- Joins a suspension beam to its pivot shaft and meets the stop that limits its swing.
- Datum: the point where the beam's axis and the pivot's axis cross at right angles.
- Beam: 16 mm tube, bonded, with 3 mm cross pins at ±27 mm, parallel to the pivot.
- Pivot shaft: 12 mm shank, 13 mm long, pressed in and locked by a 3 mm cross pin. Its collar seats 25 mm from the datum; a fixed plate starts at 26 mm.
- Stop: a fixed 8 mm pin parallel to the pivot, 19.9 mm above it, reaching from the plate to 16 mm from the datum.
- Swing: ±41° in two places on the rover, ±48° in the third.
- Worst moment on the shank: 35 N m.
- Six a year, for a dusty indoor bed.

At six a year, one part for both swings saves a second set-up. The block round the pivot has two flat faces at different heights, 11 mm and 9.3 mm from the axis. With the first towards the stop pin it touches at 41°: 19.9 × cos 41° = 15 mm, the face plus the pin's radius. Turned over, it touches at 48°. The block is 36 mm wide, so the pin still lands on the flat at either limit.

I mill it from 6061-T6. The sleeve is 22 mm across and 70 mm long, bored 16.2 mm for glue. The shank's bore is 13.5 mm deep with an air vent. A moment of 35 N m presses on it with 6 × 35,000 / (12 × 13²) = 104 MPa, which the alloy bears.

The model, in OpenSCAD:

```openscad
// Beam tee.

$fn = 96;

BEAM_D = 16;
SIDE_SWING = 41;  // each wheel rises and drops 75
REAR_SWING = 48;
EYE_D = 22;
TEE_DOWEL = 27;
TEE_L = 70;
TEE_BLOCK = 36;
PLATE_Y = 26;
SHANK_D = 12;
SHANK_L = 13;
SHANK_DOWEL = 7;  // the shaft's cross pin, from the tee's face
STOP_D = 8;
STOP_Z = (EYE_D + STOP_D) / 2 / cos(SIDE_SWING);
TEE_LOW = STOP_Z * cos(REAR_SWING) - STOP_D / 2;  // the rear tee lies with this face up
LEAD_IN = 0.4;
DOWEL_SEAT = 0.02;  // a pressed pin's hole is so much smaller
GLUE_GAP = 0.2;  // a bonded tube's is so much larger
CENTRE = [[0, 0]];
eps = 0.01;

module top(z) {
    translate([0, 0, z]) children();
}

// Looks along +y; its points are (x, -z).
module back(y) {
    translate([0, y, 0]) rotate([-90, 0, 0]) children();
}

// Looks along +x; its points are (y, z).
module right(x) {
    translate([x, 0, 0]) rotate([90, 0, 90]) children();
}

module holes(d, depth, spots = CENTRE) {
    for (spot = spots)
        translate([spot[0], spot[1], -depth])
            cylinder(d = d, h = depth + eps);
}

// A bore with a lead-in.
module socket_hole(d, depth) {
    rotate_extrude()
        polygon([
            [0, eps], [d / 2 + LEAD_IN, eps], [d / 2 + LEAD_IN, 0],
            [d / 2, -LEAD_IN], [d / 2, -depth], [0, -depth]
        ]);
}

face = PLATE_Y - 1;

// The fillet between the eye and the block's low face
fillet_r = 8.5;
fillet_z = -TEE_LOW - fillet_r;
fillet_y = sqrt(pow(EYE_D / 2 + fillet_r, 2) - pow(fillet_z, 2));
fillet_end = atan2(-fillet_z, -fillet_y);
fillet_steps = 12;

module section() {
    polygon(concat(
        [[0, 0]],
        [for (i = [0 : fillet_steps])
            let (a = fillet_end + (90 - fillet_end) * i / fillet_steps)
            [fillet_y + fillet_r * cos(a), fillet_z + fillet_r * sin(a)]],
        [[face, -TEE_LOW], [face, EYE_D / 2], [0, EYE_D / 2]]
    ));
}

difference() {
    union() {
        right(-TEE_L / 2) cylinder(d = EYE_D, h = TEE_L);
        right(-TEE_BLOCK / 2) linear_extrude(TEE_BLOCK) section();
    }
    right(TEE_L / 2) socket_hole(BEAM_D + GLUE_GAP, TEE_L + eps);
    back(face) socket_hole(SHANK_D, SHANK_L + 0.5);
    back(face) holes(3, face);  // lets the air out
    back(EYE_D / 2) holes(3, EYE_D + eps, [[-TEE_DOWEL, 0], [TEE_DOWEL, 0]]);
    top(EYE_D / 2) holes(3 - DOWEL_SEAT, EYE_D, [[0, face - SHANK_DOWEL]]);
}
```
